The working end of a key for a boat latch. It fits over a splined plug and turns it; a plastic grip is moulded on its other end. Distances are from the grip's centre, along the key.

- Plug: 20 splines, 5.3 mm over the tips and 4.4 mm over the roots, 4.5 mm long, with a 0.3 mm chamfer. It stands in a recess 10 mm in diameter, 4.8 mm deep to a collar.
- The key should find the plug without careful aiming.
- Grip: a disc 22 mm in diameter and 4.5 mm thick, with a 9 mm round neck from 9.5 to 13.5 mm. A hanging hole takes up the far side, beyond the centre.
- Torque up to 1 N m, and the tube must not pull out of the grip.
- Overall reach up to 45 mm.
- Salt air; 20,000 a year.

Inside splines in a small round part are quickest to broach, so the tube is turned from 7 mm bright 316 bar, drilled and broached. The hole goes 8 mm deep and the splines 6 mm, which leaves the broach room for its chips.

The splines are 5.5 mm over their roots, 0.2 mm larger than the plug's. A 60° cone opens the mouth to 6 mm, so it centres itself on the plug's chamfer. The nose is 6.8 mm outside, which leaves 0.65 mm of wall at the splines and ample room in the recess. The tip is 37 mm from the grip's centre.

The tail is milled to a tang 2.6 mm thick, thin enough to be buried in the 4.5 mm disc. Its flats carry the torque into the plastic. A notch 2 mm wide fills with plastic and stops the tube pulling out.

The part in FreeCAD (millimetres):

```python
"""Key tube."""

from math import cos, radians, sin, tan
import FreeCAD as App
import Part
from FreeCAD import Vector

EDGE = 0.5
SPLINES = 20
SPLINE_D = 5.5
SPLINE_H = 0.45
TUBE_D, TUBE_X, KEY_X, NOSE_D, NOSE_L, NOSE_CHAMFER = 7, 11.5, 37, 6.8, 7, 0.2
SOCKET_L, KEY_BORE, KEY_BORE_L = 6, 4.65, 8
MOUTH_D, MOUTH_ANGLE = 6, 60  # a cone that finds the plug's chamfer
TANG_X, TANG_T, NOTCH_X, NOTCH_W, NOTCH_D = 3.5, 2.6, 5, 2, 5  # flat, notched tang in the bow


def spline_points(diameter):
    """The corners of the serration that plug and key share."""
    step = 360 / SPLINES
    tooth = [(diameter / 2 - SPLINE_H, -0.4), (diameter / 2, -0.1), (diameter / 2, 0.1), (diameter / 2 - SPLINE_H, 0.4)]
    return [(r * cos(radians((k + f) * step)), r * sin(radians((k + f) * step))) for k in range(SPLINES) for r, f in tooth]


def make_key_tube():
    """Along Z, at its distance from the middle of the bow."""
    profile = [
        (0, TANG_X), (TUBE_D / 2, TANG_X), (TUBE_D / 2, KEY_X - NOSE_L),
        (NOSE_D / 2, KEY_X - NOSE_L), (NOSE_D / 2, KEY_X - NOSE_CHAMFER),
        (NOSE_D / 2 - NOSE_CHAMFER, KEY_X), (KEY_BORE / 2, KEY_X),
        (KEY_BORE / 2, KEY_X - KEY_BORE_L), (0, KEY_X - KEY_BORE_L - KEY_BORE / 2 * tan(radians(20))),
    ]
    tube = polygon_face([Vector(x, 0, z) for x, z in profile]).revolve(Vector(0, 0, 0), Vector(0, 0, 1), 360)
    notch = ring_of(2 * TUBE_D, NOTCH_D, NOTCH_W).translated(Vector(0, 0, NOTCH_X))
    tube = tube.cut(notch)
    for s in (1, -1):
        x = s * (TANG_T + TUBE_D) / 2
        flat = Part.makeBox(TUBE_D, 2 * TUBE_D, TUBE_X, Vector(x - TUBE_D / 2, -TUBE_D, 0))
        along_y = [e for e in flat.Edges if abs(e.tangentAt(e.FirstParameter).y) > 0.99]
        tube = tube.cut(flat.makeFillet(EDGE, along_y))
    socket = polygon_face([Vector(x, y, KEY_X) for x, y in spline_points(SPLINE_D)]).extrude(Vector(0, 0, -SOCKET_L))
    mouth_l = MOUTH_D / 2 / tan(radians(MOUTH_ANGLE / 2))
    mouth = Part.makeCone(0, MOUTH_D / 2, mouth_l, Vector(0, 0, KEY_X - mouth_l))
    return tube.cut(socket).cut(mouth).removeSplitter()


def polygon_face(points):
    return Part.Face(Part.makePolygon(points + points[:1]))


def ring_of(outer_d, bore_d, height):
    return Part.makeCylinder(outer_d / 2, height).cut(Part.makeCylinder(bore_d / 2, height))


result = make_key_tube()
Part.show(result)
```
